Each large joint drive of a humanoid robot ends in a crossed roller bearing. This part holds that bearing on the drive's reducer. Fifty are needed a year, for indoor use.

Heights count from the reducer ring's outer face, along the drive's axis:
- Reducer ring: 69.97 mm across, below 0, with six 3.4 mm holes on a 62 mm circle. The part must centre on it.
- Turning flexible cup: 51 mm across up to 4.5, then a 34 mm boss up to 7.
- Bearing: 30 × 55 × 10, from 7 to 17. It may be 0.12 mm short, and its outer ring must still be clamped.
- Clamp ring above the bearing: 74 mm outside, 48 mm bore. Six M3 screws run from it, through this part and the reducer ring, into the motor housing.
- Worst load: 61 N m tilting and 160 N along the axis.

Everything here lies about one axis, so I turn it from 6061-T6 tube and drill the six screw holes on the mill.

A 70 mm recess, 1.5 deep, centres it on the reducer ring. The bore over the flexible cup is 54 mm, which leaves 1.5 all round. A lip of 48 mm bore, 1.5 thick, then gives the bearing's outer ring its shoulder.

The bearing seat is 54.99 mm across and 9.75 deep. The bearing therefore stands 0.25 proud, and a ring that is 0.12 short still stands 0.13 proud, so the clamp ring always presses on the bearing before it meets the housing.

The outside is 74 mm, like the clamp ring. That leaves 1.8 mm between screw holes and bearing seat. Tilting loads the worst screw with about 2 × 61 / (6 × 0.031) = 660 N, which an M3 can carry.

The model, in build123d:

```python
"""Bearing housing. The reducer ring's outer face, from which the brief counts heights, lies at z = 54.5; up is the same."""

import math
from collections import namedtuple
from build123d import *

SNUG = 0.01  # off the bearing's seat, for a light press
EDGE = 0.4  # lead-in and edge break on turned pieces
PITCH = {2: 0.4, 2.5: 0.45, 3: 0.5, 4: 0.7, 5: 0.8, 6: 1.0, 8: 1.25}
CLEARANCE = {2: 2.4, 2.5: 2.9, 3: 3.4, 4: 4.5, 5: 5.5, 6: 6.6, 8: 8.4}
SUNK_HEAD = 2.24  # ISO 10642, in diameters
DRIVE_D = 74
SPLINE_Z = (47.5, 54.5)
SPLINE_D = 70
FLEX_D = 51
OUTPUT_BEARING, OUTPUT_Z = (30, 55, 10), (61.5, 71.5)  # crossed roller
CLAMP_GAP = 0.25  # its outer seat is so much shorter than the bearing, which may be 0.12 under: the clamp ring then presses on the bearing's outer ring
LIP_D = 48
TIE_PCD = 62
SIX = range(0, 360, 60)
DOWN = (0, 0, -1)
Drilling = namedtuple("Drilling", "kind at along d depth through sink", defaults=(False, 0))
Turning = namedtuple("Turning", "outer inner", defaults=((),))


def polar(r, angle):
    return r * math.cos(math.radians(angle)), r * math.sin(math.radians(angle))


def ring_of(pcd, angles, z):
    return [(*polar(pcd / 2, a), z) for a in angles]


def drillings(kind, points, along, d, depth, **more):
    return [Drilling(kind, p, along, d, depth, **more) for p in points]


def passages(points, along, screw, depth, sunk=False):
    """Clearance holes for that screw, countersunk if asked."""
    return drillings("drill", points, along, CLEARANCE[screw], depth, through=True, sink=round(SUNK_HEAD * screw + 0.04, 1) if sunk else 0)


def core_of(hole):
    """Diameter and depth of the drill that goes ahead of a tap or a reamer."""
    if hole.kind == "tap":
        return round(hole.d - PITCH[hole.d], 2), hole.depth + 2.5 * PITCH[hole.d]
    if hole.kind == "ream":
        return round(hole.d - 0.2, 1), hole.depth + 1
    return hole.d, hole.depth


def drill(holes):
    """Cuts the holes out of the piece being built, with the drill's point in the blind ones."""
    cutters = []
    for hole in holes:
        r, (core, deep) = hole.d / 2, core_of(hole)
        mouth = [(hole.sink / 2, 0), (r, hole.sink / 2 - r)] if hole.sink else [(r, 0)]
        if hole.kind == "spot":
            foot = [(0, r)]
        elif hole.through or hole.kind == "flat":
            foot = [(r, hole.depth + hole.through), (0, hole.depth + hole.through)]
        else:
            foot = [*([(r, hole.depth), (core / 2, hole.depth)] if core < hole.d else []), (core / 2, deep), (0, deep + 0.3 * core)]
        cutters.append(facing(hole.at, hole.along) * Solid.revolve(half_section([(0, -0.5), (mouth[0][0], -0.5), *mouth, *foot]), 360, Axis.Z))
    add(cutters, mode=Mode.SUBTRACT)


def facing(at, along):
    return Plane(origin=at, z_dir=along).location


def half_section(points):
    """A face through (radius, z) points, to revolve about Z."""
    return Face(Wire.make_polygon([(r, 0, z) for r, z in points]))


def stepped(start, *steps, inside=False, edge=EDGE):
    """The (radius, z) line of a row of (diameter, end) steps, with its sharp edges broken."""
    line, out = [], -1 if inside else 1
    for k, (d, end) in enumerate(steps):
        for z, way, next_to in ((start, 1, k - 1), (end, -1, k + 1)):
            rise = out * (d - steps[next_to][0]) / 2 if 0 <= next_to < len(steps) else 9
            broken = round(min(edge, rise / 2, (end - start) / 3), 2) if d and rise >= 0.3 else 0
            line += [(d / 2 - out * broken, z), (d / 2, z + way * broken)][::way] if broken else [(d / 2, z)]
        start = end
    return line


def section_of(turning):
    outer, inner = turning.outer, turning.inner or [(0, turning.outer[0][1]), (0, turning.outer[-1][1])]
    on_axis = [k for k, (r, z) in enumerate(inner) if not r]
    kept = [p for k, p in enumerate(inner) if p[0] or len(inner) == 2 or 0 < k < len(inner) - 1 or len(on_axis) == len(inner)]
    first = [(0, outer[0][1])] if kept[0] != inner[0] else []
    last = [(0, outer[-1][1])] if kept[-1] != inner[-1] else []
    return half_section([*first, *outer, *last, *kept[::-1]])


HOUSING_TOP = OUTPUT_Z[1] - CLAMP_GAP
BEARING_HOUSING = Turning(
    stepped(SPLINE_Z[1] - 1.5, (DRIVE_D, HOUSING_TOP)),
    stepped(SPLINE_Z[1] - 1.5, (SPLINE_D, SPLINE_Z[1]), (FLEX_D + 3, OUTPUT_Z[0] - 1.5), (LIP_D, OUTPUT_Z[0]), (OUTPUT_BEARING[1] - SNUG, HOUSING_TOP), inside=True),
)
BEARING_HOUSING_HOLES = passages(ring_of(TIE_PCD, SIX, HOUSING_TOP), DOWN, 3, HOUSING_TOP - SPLINE_Z[1])
turning = BEARING_HOUSING
holes = BEARING_HOUSING_HOLES

with BuildPart() as piece:
    revolve(section_of(turning), Axis.Z)
    if holes:
        drill(holes)

result = piece.part
```
